The base of a treatment chair has two lengthwise rails of 40 x 60 mm box section. This member ties them together behind the lift.

- The rails' inner faces are 530 mm apart; their tops are level.
- Two upright posts, 12 mm in diameter, stand on it 225 mm either side of the middle and hold up the plastic base cover. Their feet are level with the rails' tops.
- Someone may rest a foot on the cover: up to 500 N on either post.
- A moving shroud passes 44 mm ahead of the posts' axes; stay clear of it.
- The base is wiped with disinfectant and coated as one piece.
- 600 a year.

The load is small: 500 N on a post 40 mm from the rail gives 500 x 40 x 490 / 530 = 18.5 Nm. A 30 x 30 x 2 mm box section with 3 mm corners has a section modulus of 1,865 mm³, so it sees about 10 MPa. It is also stiff enough to keep the rails square, and it ends 29 mm short of the shroud.

I use S355 tube, sawn square to 530 mm so that it butts against both rails, and MIG weld it there. With its top flush with the rails, the flat upper wall gives the posts a seat.

Welding closes both ends. A 4 mm hole in the middle of the lower wall lets hot air out during welding and liquid out after washing. It is drilled in one wall only, so nothing drips in from above.

The part in CadQuery (millimetres):

```python
"""Base cross tube."""

import cadquery as cq

TUBE_CORNER = 1.5
VENT = 4
BASE_TUBE = (40, 60, 2)
SLIM_TUBE = (30, 30, 2)
TRACK = 570
BASE_CROSS_LENGTH = TRACK - BASE_TUBE[0]
section = SLIM_TUBE
length = BASE_CROSS_LENGTH
under = [(VENT, 0, 0)]

width, height, wall = section
corner = TUBE_CORNER * wall

bore = (
    cq.Workplane("XY")
    .box(length, width - 2 * wall, height - 2 * wall)
    .edges("|X")
    .fillet(corner - wall)
)
tube = (
    cq.Workplane("XY")
    .box(length, width, height)
    .edges("|X")
    .fillet(corner)
    .cut(bore)
)
for d, x, y in under:
    tube = tube.cut(
        cq.Workplane("XY").center(x, y).circle(d / 2).extrude(-2 * height)
    )

result = tube
```
